Between the body and the removable right wing (right as seen from the front) of a small flying wing UAV sits a fixed stub, 120 a year, bonded to the body at x 125 and closed by a 1.5 mm rib from x 196.5 to 198. Measured from the nose tip (x outward, y aft, z up from the chord plane), a 10 mm tube passes at y 385, z 5 and a 6 mm tube at y 470, z −1, the body has a 4.8 mm seat at y 232, z 3, the wing's two M3 screws come from above at x 204, y 289 and 425 into pockets 9.8 mm wide that end at x 210, a servo socket of 10.4 × 4 × 12 mm faces outward at y 440, z 0, its lead comes through a 14 mm hole in the body's wall at the same y and z, and a 22 mm square receiver needs a place near y 338. The wing lifts with 27 N at x 355, and the outer surface follows the given skin.

The wing's bending at the joint is 27 N × 157 mm = 4.2 N·m. The tubes carry it, so the stub only has to hold them in line and keep the wing from sliding off. That allows a sintered PA12 shell with 0.8 mm skin and 1.2 mm end walls.

Sleeves with 1 mm walls run right through on thin ribs. They stand out to x 197.6, so the closing rib centres itself on them.

Two tongues, 9 × 6 mm, reach to x 209.5 inside the wing's pockets and hold the M3 inserts, with 2.5 mm of nylon on each side of the 4 mm holes. Their ends are chamfered 0.8 mm to find the pockets.

A 4 mm peg at y 232 locates the leading edge, far ahead of the tubes. The receiver gets a 1.2 mm shelf, 24 mm wide, propped by a rib.

The model, in CadQuery:

```python
"""Stub right."""

import math
from functools import cache
import cadquery as cq

WALL, RIB, FACE = 0.8, 1.0, 1.2  # skin, inner ribs, bonded end walls
RIB_LAND, BOND_LAND = 3.5, 6.5  # left between skin and lightening slots, in ribs and in the stubs' bonded walls
FIT, LEAD_IN = 0.4, 0.5  # play of sintered fits, which scatter by 0.3; chamfer at their mouths
JOINT_X, JOINT_Y = 198, 269  # leading edge at the wing joint
TIP_X = 500
SWEEP = 27.5
ROOT_CHORD, TIP_CHORD = 305, 235
ROOT_TWIST, TIP_TWIST = -7, 3  # height of the trailing edge: 2 degrees of washout
EDGE = 0.5  # half thickness of the trailing edge
STATIONS = (0.1, 0.3, 0.55, 0.8)  # shares of the chord at which heights are given
S5020_ABOVE, S5020_BELOW = (5.2, 6.7, 4.6, 1.5), (1.7, 1.7, 1.8, 1.5)  # per cent of the chord
BODY_ROWS = [
    (0, -2, 590, 0, 21, (39, 58, 52, 32), (32, 49, 44, 27)),
    (25, 4, 590, 0, 20, (36, 55, 51, 32), (30, 46, 42, 26)),
    (48, 18, 574, -1, 5, (32, 50, 47, 29), (27, 39, 36, 22)),
    (66, 48, 557, -2, EDGE, (28, 44, 42, 25), (23, 31, 29, 18)),
    (77, 97, 550, -4, EDGE, (25, 38, 37, 22), (20, 24, 23, 15)),
    (92, 147, 548, -5, EDGE, (22, 33, 31, 18), (16, 18, 18, 12)),
    (114, 187, 550, -7, EDGE, (19, 28, 25, 14), (12, 13, 13, 10)),
    (138, 217, 555, -8, EDGE, (17, 24, 20, 10), (9, 9, 9, 7)),
    (160, 242, 562, -8, EDGE, (16, 22, 17, 7), (7, 7, 7, 6)),
]
TAIL_Y = 576
STUB_X = 125
MAIN_SPAR = (385, 5, 10)  # y, z, outside
REAR_SPAR = (470, -1, 6)
STUB_PEG = (232, 3)
PEG = 4
PEG_LENGTH = 5
ROOT_RIB = 1.5
ROOT_SLOTS = ((0.23, 0.08), (0.46, 0.005), (0.73, 0.03))  # lightening slots behind the root ribs
STUB_SLOTS = ((0.23, 0.04), (0.41, 0.005), (0.83, 0.03))
WING_SCREW_X = 204
WING_SCREW_YS = (289, 425)  # front and rear
TONGUE_WIDTH, TONGUE_Z, TONGUE_END = 9, (-2, 4), 209.5
DUCT_Y = 440
DUCT_Z = 0
DUCT = 12
SHELF = (183, 338, 2)
SHELF_SIZE = (26, 24)
SERVO_SOCKET = (10.4, 4, 12)


def wing_row(x):
    f = (x - JOINT_X) / (TIP_X - JOINT_X)
    front = JOINT_Y + (x - JOINT_X) * math.tan(math.radians(SWEEP))
    chord = ROOT_CHORD + (TIP_CHORD - ROOT_CHORD) * f
    twist = ROOT_TWIST + (TIP_TWIST - ROOT_TWIST) * f
    return (x, 0, front, front + chord, twist, EDGE, *(h * chord / 100 for h in S5020_ABOVE + S5020_BELOW))


def body_net():
    half = [(x, 0, *edges, *above, *below) for x, *edges, above, below in BODY_ROWS] + [wing_row(x) for x in range(178, 227, 16)]
    return [(-row[0], *row[1:]) for row in half[:0:-1]] + half


NET = body_net()


@cache
def row_at(t):
    """The section at t, 0 to 1, on the cubic B-spline of the control rows."""
    k = min(max(int(t * (len(NET) - 3)), 0), len(NET) - 4)
    u = t * (len(NET) - 3) - k
    weights = ((1 - u) ** 3, 3 * u**3 - 6 * u**2 + 4, 3 * u * (1 + u - u**2) + 1, u**3)
    return [sum(w * v for w, v in zip(weights, column)) / 6 for column in zip(*NET[k:k + 4])]


def crossing(function, low, high):
    """Where a rising function passes zero."""
    for _ in range(30):
        middle = (low + high) / 2
        low, high = (low, middle) if function(middle) > 0 else (middle, high)
    return low


def station(x):
    return crossing(lambda t: row_at(t)[0] - x, 0, 1)


@cache
def span_way(t):
    a, b = row_at(t - 1e-5), row_at(t + 1e-5)
    return cq.Vector(b[0] - a[0], 0, b[1] - a[1]).normalized()


def skin_point(t, q):
    """q runs round the section: -1 under the trailing edge, 0 at the leading edge, 1 on top of the trailing edge."""
    x, z, front, rear, twist, edge, *heights = row_at(t)
    s = q * q
    height = twist * s + edge * q * s
    for at, above, below in zip(STATIONS, heights[:4], heights[4:]):
        weight = math.prod((s - other) / (at - other) for other in STATIONS if other != at) * (1 - s) / (1 - at)
        height += weight * ((above - below) / 2 * s / at + ((above + below) / 2 - edge * at**1.5) * q / math.sqrt(at))
    way = span_way(t)
    return cq.Vector(x - way.z * height, front + (rear - front) * s, z + way.x * height)


def section(t, depth=0):
    """The outline at t, or the one that lies depth inside the skin and ends where the two walls come together."""
    end = crossing(lambda q: 2 * depth + 1 - (skin_point(t, q) - skin_point(t, -q)).Length, 0.6, 0.99) if depth else 1
    marks = (0.02, 0.045, 0.08, 0.13, 0.2, 0.29, 0.39, 0.5, 0.61, 0.72, 0.82, 0.9, 0.95, 0.98, 1)
    marks = [-m for m in marks[::-1]] + [0, *marks]
    points, way = [], span_way(t)
    for q in (m * end for m in marks):
        point = skin_point(t, q)
        if depth:
            along = skin_point(t + 1e-4, q) - skin_point(t - 1e-4, q)
            inward = (skin_point(t, q + 1e-4) - point).cross(along).normalized() * depth
            point = point + inward - along * (inward.dot(way) / along.dot(way))
        points.append(point)
    return cq.Wire.assembleEdges([cq.Edge.makeSpline(points, parameters=marks), cq.Edge.makeLine(points[-1], points[0])])


def skin(depth=0):
    """The solid inside the outer surface, or inside a wall of that depth."""
    count = 66
    return cq.Workplane(obj=cq.Solid.makeLoft([section(k / count, depth) for k in range(count + 1)]))


STUB_END = JOINT_X - ROOT_RIB
FAR = 100  # beyond the skin


def block(xs, ys, zs=(-FAR, FAR)):
    size = (b - a for a, b in (xs, ys, zs))
    return cq.Workplane("XY").box(*size, centered=False).translate((xs[0], ys[0], zs[0]))


def about(middle, size):
    return (middle - size / 2, middle + size / 2)


def rod(start, length, d):
    """A cylinder along x."""
    return cq.Workplane("YZ", origin=start).circle(d / 2).extrude(length)


def bore(start, length, d):
    """A hole towards the body, with a lead-in at its mouth."""
    r = d / 2
    return (
        cq.Workplane("XY", origin=start)
        .polyline([(0.1, 0), (0.1, r + LEAD_IN + 0.1), (-LEAD_IN, r), (-length, r), (-length, 0)])
        .close()
        .revolve(360, (0, 0), (1, 0))
    )


def rib(x, thick, slots, land=RIB_LAND):
    """A rib along the chord; slots: the middle and the length of each lightening slot, as shares of the chord."""
    t = station(x)
    front, rear = row_at(t)[2:4]
    web = cq.Workplane("YZ", origin=(x, 0, 0)).moveTo((front + rear) / 2, 0).rect(rear - front + 20, 2 * FAR)
    for middle, length in slots:
        ends = []  # y, z and radius of the slot's two round ends
        for share in (middle - length / 2, middle + length / 2):
            top, bottom = (skin_point(t, side * math.sqrt(share)) for side in (1, -1))
            ends.append((top.y, (top.z + bottom.z) / 2, (top.z - bottom.z) / 2 - land))
        (y0, z0, r0), (y1, z1, r1) = ends
        lean = math.atan2(z1 - z0, y1 - y0)
        spread = math.acos((r0 - r1) / math.hypot(y1 - y0, z1 - z0))

        def on_end(end, angle):
            y, z, r = end
            return (y + r * math.cos(angle), z + r * math.sin(angle))

        web = (
            web.moveTo(*on_end(ends[0], lean + spread))
            .threePointArc(on_end(ends[0], lean + math.pi), on_end(ends[0], lean - spread))
            .lineTo(*on_end(ends[1], lean - spread))
            .threePointArc(on_end(ends[1], lean), on_end(ends[1], lean + spread))
            .close()
        )
    return web.extrude(thick)


def hollowed(structure, *limits):
    """The skin between limits in x, y and z, hollow but for the structure inside it."""
    room = skin(WALL).intersect(block(*((a - 0.3, b + 0.3) for a, b in limits)))
    return skin().intersect(block(*limits)).cut(room.cut(structure))


def sleeve_d(spar):
    return spar[2] + FIT + 2 * RIB


def make_stub_right():
    # the wall on which the stub is bonded to the body, and the root rib
    structure = rib(STUB_X - 0.5, FACE + 0.5, STUB_SLOTS, BOND_LAND)
    structure = structure.union(rib(STUB_END - FACE, FACE + 1, ROOT_SLOTS))
    for spar in (MAIN_SPAR, REAR_SPAR):
        structure = structure.union(rod((STUB_X - 1, *spar[:2]), FAR, sleeve_d(spar)))
        structure = structure.union(block((STUB_X - 1, JOINT_X), about(spar[0], RIB)))
    for y in WING_SCREW_YS:
        structure = structure.union(block((STUB_END - 5, JOINT_X), about(y, TONGUE_WIDTH + 2)))
    structure = structure.union(
        block((JOINT_X - SERVO_SOCKET[2] + 2, JOINT_X), about(DUCT_Y, SERVO_SOCKET[0] + 3), about(DUCT_Z, SERVO_SOCKET[1] + 3))
    )
    x, y, z = SHELF
    structure = structure.union(block((x - SHELF_SIZE[0] / 2, JOINT_X), about(y, SHELF_SIZE[1]), (z - FACE, z)))
    structure = structure.union(block((x - SHELF_SIZE[0] / 2, JOINT_X), about(y, FACE), (-FAR, z)))

    part = hollowed(structure, (STUB_X, STUB_END), (0, TAIL_Y))

    # fittings
    for y in WING_SCREW_YS:
        tongue = block((STUB_END - 1, TONGUE_END), about(y, TONGUE_WIDTH), TONGUE_Z)
        part = part.union(tongue.faces(">X").edges().chamfer(0.8))
    for spar in (MAIN_SPAR, REAR_SPAR):
        part = part.union(rod((STUB_END - 1, *spar[:2]), ROOT_RIB + 1 - FIT, sleeve_d(spar)))
    peg = rod((STUB_X + LEAD_IN, *STUB_PEG), -(PEG_LENGTH + LEAD_IN), PEG)
    part = part.union(peg.faces("<X").edges().chamfer(LEAD_IN))

    # cuts
    for spar in (MAIN_SPAR, REAR_SPAR):
        part = part.cut(bore((JOINT_X - FIT, *spar[:2]), FAR, spar[2] + FIT))
    for y in WING_SCREW_YS:
        part = part.cut(cq.Workplane("XY", origin=(WING_SCREW_X, y, -10)).circle(2).extrude(20))  # M3 heat-set inserts
    part = part.cut(
        block((JOINT_X - SERVO_SOCKET[2], JOINT_X), about(DUCT_Y, SERVO_SOCKET[0] + FIT), about(DUCT_Z + FIT / 2, SERVO_SOCKET[1] + FIT))
    )
    return part.cut(rod((STUB_X, DUCT_Y, DUCT_Z), 3, DUCT + 2))


result = make_stub_right()
```
